- Middle section of a small steering servo's case; locates motor, angle sensor and gears. 100,000 a year.
- Datum: middle of the servo's underside, z up, mm. Covers meet it at z 1.7 and 17.2; outline 37 × 15 at the top.
- Motor Ø12 × 12, x 9.75, face z 15.2; nose Ø4 × 0.9; clocking hole Ø1 at x 13.95. Its pinion, Ø3.2, reaches z 18.1.
- Sensor 9 × 9, x −6, face z 13.5, shaft Ø2.
- Output journal Ø3.8, x −6, end at z 14.3; 55 N sideways in a knock.
- Pins Ø1.2: x 2.45 from z 14.7; x 9.75 from z 19.7.
- First gear Ø12.5, x 2.45, underside z 16.6, recess Ø2.85 × 0.25.
- Second gear, x 9.75: hollow Ø6 from z 18.2, resting at z 22.2.
- Screws Ø1.6 at ±16.7, ±5.7; cover dowels Ø1.4 × 1.1 at x ±17.
- Lead grommet, 5.8 wide, top z 4.7, −x end.
- Greased; −5 to 50 °C.

Everything hangs on where the axes stand, so one moulding carries them all. I use glass-filled nylon, formed from both ends, with a 1.1 mm deck between the motor room and the gears.

The second gear's pin shares the motor's axis, so it needs a floor above the motor pinion. A Ø5.4 hood gives it one. It is open towards the first gear so that the teeth can meet, and it fits inside the second gear's hollow with 0.3 mm to spare. A post on top lifts the thrust face to z 22.2.

A Ø2.7 boss centres the first gear over its pin seat. The seats are Ø1.22, so pins push in by hand.

The output journal runs in a Ø3.85 bore 2 mm long, 55 / (3.8 × 1.6) = 9 MPa between the chamfers, and its boss and four ribs also take the sensor's face. A peg, a nose bore, a cross wall and three ribs seat the motor. One dowel gets a hole and the other a slot, so they cannot fight over length. The long screw ways taper from both ends to release their cores.

CAD program (CadQuery, mm):

```python
"""Middle case."""

import math
import cadquery as cq

DRAFT = 0.5
SLOPE = math.tan(math.radians(DRAFT))
CASE_L, CASE_W, CORNER_R = 37, 15, 0.9
BASE_SEAM, SEAM = 1.7, 17.2
FLARE = (SEAM - BASE_SEAM) * SLOPE
WALL, COVER_WALL, DECK, RIB, ROOT_R, LEAD_IN = 1, 0.9, 1.1, 0.8, 0.3, 0.3
LIP_H, LIP_PLAY = 0.8, 0.1
DOWEL_X, DOWEL_D, DOWEL_L, DOWEL_PLAY, DOWEL_SLOT = 17, 1.4, 1.1, 0.03, 1.7
SCREW_X, SCREW_Y, POST_R = 16.7, 5.7, 1.7
SCREWS = [(sx * SCREW_X, sy * SCREW_Y) for sx in (-1, 1) for sy in (-1, 1)]
SCREW_HOLE_D = 1.85
OUTPUT_X = -6
OUTPUT_CENTRES, IDLER_CENTRES = 8.45, 7.3
MIDDLE_X = OUTPUT_X + OUTPUT_CENTRES
MOTOR_X = MIDDLE_X + IDLER_CENTRES
DECK_Z = 16.3
WHEEL_GAP = 0.6
DECK_UNDER = DECK_Z - DECK
PIN_SEAT_D = 1.22
PIN_LEAD_IN = 0.2
LONG_PIN_L = 14
SHORT_PIN_L = 9
PIN_TOP = 28.7
PIN_BOSS_D = 3
PILOT_BOSS_D = 2.7
NEST_H = 0.25
NEST_RUN = 0.8
BAY_W = 13.1
WELL_D = 7
WELL_H = 0.25
GEAR_1_Z, GEAR_1_FACE = 16.6, 1
GEAR_2_Z = GEAR_1_Z + GEAR_1_FACE + WHEEL_GAP
CUP_DEPTH = 4
JOURNAL_D = 3.8
JOURNAL_Z = 14.3
JOURNAL_PLAY = 0.05
HOOD_D, HOOD_BORE, HOOD_TOP_BORE, HOOD_CEILING, HOOD_OPEN = 5.4, 3.95, 3.6, 18.4, 0.5
MOTOR_D = 12
MOTOR_Z = DECK_UNDER
NOSE_D = 4
NOSE_PLAY = 0.02
PEG_D = 1
PEG_R = 4.2
SEAT_PLAY, CRADLE_Z = 0.1, 9
POT_Z = JOURNAL_Z - RIB
POT_W = 9
POT_SEAT_H = 2
POT_SHAFT_D = 2
LEAD_Z = 3.5
NOTCH_W = 5.8
NOTCH_H = 2.4
END_WALL_X = -CASE_L / 2 - FLARE


def level(z):
    return cq.Workplane("XY", origin=(0, 0, z))


def cone(x, y, z, bottom_r, top_r, height):
    """An upright cone that stands on that point."""
    return cq.Solid.makeCone(bottom_r, top_r, height, cq.Vector(x, y, z))


def case_room(inset, low, high, post_r=POST_R):
    """The drafted inside of a case moulding, between its four screw posts."""
    top_r = post_r + (high - low) * SLOPE
    posts = (
        level(high)
        .rarray(2 * (SCREW_X + top_r), 2 * (SCREW_Y + top_r), 2, 2)
        .rect(2 * top_r, 2 * top_r)
        .offset2D(top_r)
        .extrude(low - high, taper=DRAFT)
    )
    return level(low).rect(CASE_L - 2 * inset, CASE_W - 2 * inset).extrude(high - low, taper=DRAFT).cut(posts)


case = (
    level(BASE_SEAM)
    .rect(CASE_L - 2 * CORNER_R, CASE_W - 2 * CORNER_R)
    .offset2D(CORNER_R + FLARE)
    .extrude(SEAM - BASE_SEAM, taper=DRAFT)
)

# everything from here on is inside
case = (
    case.cut(case_room(WALL - FLARE, BASE_SEAM, DECK_UNDER))
    .edges(cq.selectors.BoxSelector((-CASE_L, -CASE_W, DECK_UNDER - 0.01), (CASE_L, CASE_W, DECK_UNDER + 0.01)))
    .fillet(ROOT_R)
)

# lips inside the top cover's walls, open at the dowels and beside the first gear
lip_l, lip_w, tray_l = CASE_L - 2 * (COVER_WALL + LIP_PLAY), CASE_W - 2 * (COVER_WALL + LIP_PLAY), 2 * (SCREW_X - POST_R - 0.3)
lips = (
    level(SEAM)
    .rarray(lip_l - RIB, 1, 2, 1)
    .rect(RIB, 2 * (SCREW_Y - POST_R - 0.3))
    .extrude(LIP_H)
    .union(level(SEAM).rarray(1, lip_w - RIB, 1, 2).rect(tray_l, RIB).extrude(LIP_H))
    .cut(level(SEAM).rect(CASE_L, 2 * DOWEL_D).extrude(LIP_H))
    .cut(level(SEAM).center(tray_l * 3 / 16, 0).rect(tray_l * 5 / 8, CASE_W).extrude(LIP_H))
    .faces(">Z")
    .edges("<X or >X or <Y or >Y")
    .chamfer(LEAD_IN)
)
case = case.union(lips)

# the deck lies under the seam, and has a bay for the first gear, a well under that gear's gate, and a boss that centres it over the pin's seat
pilot_boss = (
    level(DECK_Z - WELL_H)
    .center(MIDDLE_X, 0)
    .circle(PILOT_BOSS_D / 2)
    .extrude(GEAR_1_Z + NEST_H - DECK_Z + WELL_H)
    .faces(">Z")
    .edges()
    .chamfer(0.1)
)
case = (
    case.cut(level(SEAM).rect(tray_l - 2 * RIB, lip_w - 4 * RIB).offset2D(RIB).extrude(DECK_Z - SEAM))
    .cut(level(SEAM).center(MIDDLE_X - NEST_RUN / 2, 0).slot2D(BAY_W + NEST_RUN, BAY_W).extrude(DECK_Z - SEAM))
    .cut(level(DECK_Z - WELL_H).center(MIDDLE_X, 0).circle(WELL_D / 2).extrude(WELL_H))
    .union(pilot_boss)
)

# a hole and a slot for the top cover's dowels
case = case.cut(
    level(SEAM).center(-DOWEL_X, 0).circle((DOWEL_D + DOWEL_PLAY) / 2).extrude(-DOWEL_L - 0.1)
).cut(
    level(SEAM).center(DOWEL_X, 0).slot2D(DOWEL_SLOT, DOWEL_D + DOWEL_PLAY).extrude(-DOWEL_L - 0.1)
)

# the hood that carries the short pin over the motor pinion
hood_h = HOOD_CEILING + WALL - DECK_Z
hood = (
    level(DECK_Z)
    .center(MOTOR_X, 0)
    .circle(HOOD_D / 2)
    .extrude(hood_h)
    .cut(level(DECK_Z).center(MOTOR_X - HOOD_OPEN - HOOD_D / 2, 0).rect(HOOD_D, HOOD_D).extrude(hood_h))
)
case = case.union(hood).union(
    cone(MOTOR_X, 0, HOOD_CEILING, PIN_BOSS_D / 2 + 0.05, PIN_BOSS_D / 2, GEAR_2_Z + CUP_DEPTH - HOOD_CEILING)
)

# motor seat: a cross wall and three ribs round its can, a peg that clocks it, a bore for its nose; beside it the middle pin's boss
cradle = MOTOR_D / 2 + SEAT_PLAY / 2
end_rib_l = (CASE_L - WALL) / 2 - MOTOR_X - cradle
motor_seat = (
    level(DECK_UNDER)
    .moveTo(MOTOR_X - cradle - WALL / 2, 0)
    .rect(WALL, CASE_W - WALL)
    .moveTo(MOTOR_X, -cradle - WALL / 2)
    .rect(PEG_D, WALL)
    .moveTo(MOTOR_X, cradle + WALL / 2)
    .rect(PEG_D, WALL)
    .moveTo(MOTOR_X + cradle + end_rib_l / 2, 0)
    .rect(end_rib_l, PEG_D)
    .extrude(CRADLE_Z - DECK_UNDER, taper=DRAFT)
)
boss_h = DECK_UNDER - (PIN_TOP - LONG_PIN_L - RIB)
pin_boss = (
    level(DECK_UNDER)
    .center(MIDDLE_X, 0)
    .circle(PIN_BOSS_D / 2)
    .extrude(-boss_h)
    .cut(
        level(DECK_UNDER)
        .center(MOTOR_X - cradle - 0.2 + PIN_BOSS_D / 2, 0)
        .rect(PIN_BOSS_D, PIN_BOSS_D)
        .extrude(-boss_h)
    )
)
case = (
    case.union(motor_seat)
    .union(pin_boss)
    .union(cone(MOTOR_X + PEG_R, 0, MOTOR_Z - 0.7, PEG_D / 2 - 0.15, PEG_D / 2 - 0.05, 0.7))
)
case = (
    case.copyWorkplane(cq.Workplane(cq.Plane((0, 0, MOTOR_Z), (1, 0, 0), (0, 0, -1))))
    .pushPoints([(MOTOR_X, 0)])
    .cskHole(NOSE_D + NOSE_PLAY, NOSE_D + 2 * LEAD_IN, 90, DECK)
    .cut(cone(MOTOR_X, 0, DECK_Z, HOOD_BORE / 2, HOOD_TOP_BORE / 2, HOOD_CEILING - DECK_Z))
)

# square seat of the potentiometer; the boss of the output's lower bearing and its four ribs take its face
seat_w = POT_W + SEAT_PLAY
pot_seat = (
    level(POT_Z)
    .center(OUTPUT_X, 0)
    .rect(seat_w, seat_w)
    .offset2D(RIB)
    .extrude(-POT_SEAT_H)
    .cut(level(POT_Z).center(OUTPUT_X, 0).rect(seat_w, seat_w).extrude(-POT_SEAT_H))
    .faces("<Z")
    .wires(cq.selectors.LengthNthSelector(0))
    .edges()
    .chamfer(LEAD_IN)
)
bearing_h = DECK_UNDER - POT_Z
bearing_r = JOURNAL_D / 2 + WALL
bearing = (
    level(POT_Z)
    .center(OUTPUT_X, 0)
    .rect(seat_w, seat_w)
    .offset2D(RIB)
    .extrude(bearing_h, taper=-DRAFT)
    .cut(level(POT_Z).center(OUTPUT_X, 0).rect(seat_w, seat_w).extrude(bearing_h, taper=DRAFT))
    .union(cone(OUTPUT_X, 0, POT_Z, bearing_r, bearing_r + bearing_h * SLOPE, bearing_h))
    # the ribs run into the middle of the seat's walls
    .union(level(POT_Z).center(OUTPUT_X, 0).rect(seat_w + RIB, RIB).extrude(bearing_h, taper=-DRAFT))
    .union(level(POT_Z).center(OUTPUT_X, 0).rect(RIB, seat_w + RIB).extrude(bearing_h, taper=-DRAFT))
)
case = case.union(bearing).union(pot_seat)
case = (
    case.copyWorkplane(level(DECK_Z))
    .pushPoints([(OUTPUT_X, 0)])
    .cskHole(JOURNAL_D + JOURNAL_PLAY, JOURNAL_D + 0.4, 90, DECK_Z - JOURNAL_Z)
)
case = (
    case.copyWorkplane(level(DECK_Z))
    .pushPoints([(OUTPUT_X, 0)])
    .hole(POT_SHAFT_D + 0.4, DECK_Z - POT_Z)
)

# blind pin seats
for x, z, length in ((MIDDLE_X, GEAR_1_Z + NEST_H, LONG_PIN_L), (MOTOR_X, GEAR_2_Z + CUP_DEPTH, SHORT_PIN_L)):
    case = (
        case.copyWorkplane(level(z))
        .pushPoints([(x, 0)])
        .cskHole(PIN_SEAT_D, PIN_SEAT_D + 2 * PIN_LEAD_IN, 90, z - PIN_TOP + length)
    )

# screw ways, cored from both ends
half = (SEAM - BASE_SEAM) / 2
for x, y in SCREWS:
    case = case.cut(
        cone(x, y, BASE_SEAM + half, SCREW_HOLE_D / 2, SCREW_HOLE_D / 2 + half * SLOPE, half)
    ).cut(
        cone(x, y, BASE_SEAM, SCREW_HOLE_D / 2 + half * SLOPE, SCREW_HOLE_D / 2, half)
    )

# notch for the strain relief
case = case.cut(
    level(BASE_SEAM).center(END_WALL_X, 0).rect(3 * WALL, NOTCH_W).extrude(LEAD_Z + NOTCH_H / 2 - BASE_SEAM)
)

result = case
```
